- Lets a clockwork key wind one way, then carries the spring's torque from a ratchet to the great wheel.
- Datum: the arbor axis and the wheel's face.
- Ratchet: 12 teeth, 10 mm outside and 8 mm root diameter, with radial driving faces. It is 0.8 mm thick and floats between 0 and 0.4 mm off the wheel's face.
- Pivot: a 2.1 mm pin on the wheel at (5.4, 6.5) mm. A tooth drives at (4 to 5, 0), pushing toward +Y. The pin's head leaves 1.15 mm above the wheel.
- A 0.5 mm wire spring presses inward on the outer side, about 7.5 mm from the axis.
- Torque: 95 N mm at full wind.
- Oiled, indoors; 1,000 a year.

The tooth pushes with about 95/4.5 = 21 N. I set the nose almost straight below the pivot, so the click works as a short strut. The push passes 0.9 mm on the arbor side of the pin, which draws the nose into the tooth instead of throwing it out.

The part is a flat profile with a round hub of 2.1 mm radius, so it is cut from DC01 sheet and its hole reamed to 2.2 mm. The sheet is 1.0 mm thick. With the ratchet at the far end of its float, they still overlap by 0.6 mm; a click of 0.8 mm would leave 0.4 mm. Under the pin's head 0.15 mm remains, so it swings freely.

The nose covers 0.9 mm of the tooth's depth. Contact pressure is then 21/(0.9 x 0.6) = 39 MPa, modest for soft steel with oil.

The part in build123d (millimetres):

```python
"""Click, drawn about its pivot: the origin is the pin's axis, and z = 0 is the side that lies on the wheel's face.
CLICK_PIVOT and CLICK_NOSE are measured from the arbor axis."""

from build123d import *

CLICK_PIVOT = Vector(5.4, 6.5)
CLICK_HUB = 2.1
CLICK_HOLE = 2.2
CLICK_T = 1
CLICK_NOSE = [(3.8, 5.4), (4.8, 3), (4.1, 0.05), (5.3, 0.05), (7.5, 2), (7.5, 6.5)]

with BuildPart() as click:
    with BuildSketch():
        Circle(CLICK_HUB)
        Polygon(*[Vector(p) - CLICK_PIVOT for p in CLICK_NOSE], align=None)
        Circle(CLICK_HOLE / 2, mode=Mode.SUBTRACT)
    extrude(amount=CLICK_T)

result = click.part
```
